In a plate reader's chamber, this carrier moves crosswise by 72 mm and bears the drawer's long axis. The origin is the centre of the left carriage below it; the right one is at (270,0). Each has M3 threads on a 20 mm square. A belt clamp hangs below with M3 threads at (90,-15) and (90,-1). On top lie a rail, 12 mm wide with holes every 25 mm, along y -15 from x -38 to 297, its first hole at x -33; M3 stop posts at (-41.7,-15) and (300.7,-15); a motor on (-65,10) with M3 screws on a 31 mm square; an idler on an M3 screw at (295,10), movable by 2 mm each way to tension the belt; and a sensor with an M3 screw at (-45,10) and a 3.8 mm peg at (-37,10). The drawer puts 5 N at (394,-76). The chamber leaves x -89 to 306 and y up to 32.5. It reaches 60 °C. Needed: 1,000 a year.

The rail lies over five of the ten screws that hold the carriages and the belt clamp. Their heads must vanish, so all ten holes are countersunk alike, to 6.7 mm, and that asks for a plate of some depth: 5 mm. It also gives the M3 threads for rail, stops and sensor ample length.

The plate is 391.5 x 61 mm, which leaves 1.5 to 2 mm to the chamber walls. It is laser-cut from 5052 aluminium, then drilled, countersunk and tapped, and anodised black against stray light. Bending is no concern: 5 N acting 124 mm beyond the right carriage gives 620 N mm. Across two countersunk holes that is 620 / ((61 - 2 x 6.7) x 5² / 6) = 3.1 MPa.

The motor's screws pass through 3.6 mm holes. The idler sits in a slot 7.6 x 3.6 mm, which allows the 2 mm either way, and a 4 mm hole takes the sensor's peg.

The part in FreeCAD (millimetres):

```python
"""Stage. The brief's origin, the left carriage's centre, lies here at x 110, y 180; the plate's underside is at z 82."""

import FreeCAD as App
import Part
from FreeCAD import Vector

STAGE_Z = (82, 87)
STAGE_X = (22.5, 414)
STAGE_Y = (150, 211)
X_TRAVEL = (-291, 0)
X_CARRIAGE, Y_CARRIAGES, CARRIAGE_L, CARRIAGE_HOLES = (385, 165), [(110, 180), (380, 180)], 45.4, 20
X_RAIL = 336
RAIL_PITCH = 25
X_MOTOR = (45, 190)
X_IDLER = (405, 190)
X_CLAMP = (381, 190)
Y_CLAMP = (200, 172)
CLAMP_SCREWS = 7
SENSOR_PEG = 8
STOP_D = 6
AXIS_MOTOR = (42.3, 20, 31, 3, 22, 5, 22, 15, 4.5)


def mid(span):
    return sum(span) / 2


def about(centre, size):
    return centre - size / 2, centre + size / 2


def corners(at, dx, dy):
    return [(x, y) for x in about(at[0], dx) for y in about(at[1], dy)]


def moved(points, by):
    return [(x + by[0], y + by[1]) for x, y in points]


def block(x, y, z, r):
    box = Part.makeBox(x[1] - x[0], y[1] - y[0], z[1] - z[0], Vector(x[0], y[0], z[0]))
    upright = [e for e in box.Edges if e.BoundBox.ZLength > (z[1] - z[0]) / 2]
    return box.makeFillet(r, upright)


def holes(points, d, z):
    return [Part.makeCylinder(d / 2, z[1] - z[0], Vector(x, y, z[0])) for x, y in points]


Y_CLAMP_SCREWS = moved([(0, -CLAMP_SCREWS), (0, CLAMP_SCREWS)], Y_CLAMP)


def rail_holes(length):
    count = int((length - 10) // RAIL_PITCH) + 1
    return [(k - (count - 1) / 2) * RAIL_PITCH for k in range(count)]


X_RAIL_AT = (X_CARRIAGE[0] + mid(X_TRAVEL), X_CARRIAGE[1])
X_RAIL_SCREWS = [(X_RAIL_AT[0] + u, X_RAIL_AT[1]) for u in rail_holes(X_RAIL)[::2] + rail_holes(X_RAIL)[-1:]]
COUNTERSINK = 6.72
X_STOPS = [(X_CARRIAGE[0] + t + way * (CARRIAGE_L + STOP_D) / 2, X_CARRIAGE[1]) for t, way in zip(X_TRAVEL, (-1, 1))]
X_SENSOR = (X_CLAMP[0] + X_TRAVEL[0] - 25, X_CLAMP[1])
X_PEG = (X_SENSOR[0] + SENSOR_PEG, X_SENSOR[1])
STAGE_SCREWS = [p for at in Y_CARRIAGES for p in corners(at, CARRIAGE_HOLES, CARRIAGE_HOLES)] + Y_CLAMP_SCREWS
STAGE_TAPS = {3: X_RAIL_SCREWS + X_STOPS + [X_SENSOR]}


def slot(at, length, width, z):
    """A slot along x, length over its round ends."""
    r = width / 2
    x0, x1 = about(at[0], length - width)
    y0, y1 = about(at[1], width)
    a, b, c, d = (Vector(x, y, z[0]) for x, y in ((x0, y0), (x1, y0), (x1, y1), (x0, y1)))
    outline = Part.Wire([
        Part.LineSegment(a, b).toShape(),
        Part.Arc(b, Vector(x1 + r, at[1], z[0]), c).toShape(),
        Part.LineSegment(c, d).toShape(),
        Part.Arc(d, Vector(x0 - r, at[1], z[0]), a).toShape(),
    ])
    return Part.Face(outline).extrude(Vector(0, 0, z[1] - z[0]))


def countersinks(points, d, top):
    """90 degree cones, d wide at the top."""
    return [Part.makeCone(0, d / 2, d / 2, Vector(x, y, top - d / 2)) for x, y in points]


stage = block(STAGE_X, STAGE_Y, STAGE_Z, 2)
stage = stage.cut(holes(corners(X_MOTOR, AXIS_MOTOR[2], AXIS_MOTOR[2]), 3.6, STAGE_Z))
stage = stage.cut(holes([X_PEG], 4, STAGE_Z))
stage = stage.cut(slot(X_IDLER, 7.6, 3.6, STAGE_Z))  # the idler slides to tighten the belt
stage = stage.cut(holes(STAGE_SCREWS, 3.4, STAGE_Z))
stage = stage.cut(countersinks(STAGE_SCREWS, COUNTERSINK, STAGE_Z[1]))
for d, points in STAGE_TAPS.items():
    stage = stage.cut(holes(points, d, STAGE_Z))

result = stage
Part.show(result)
```
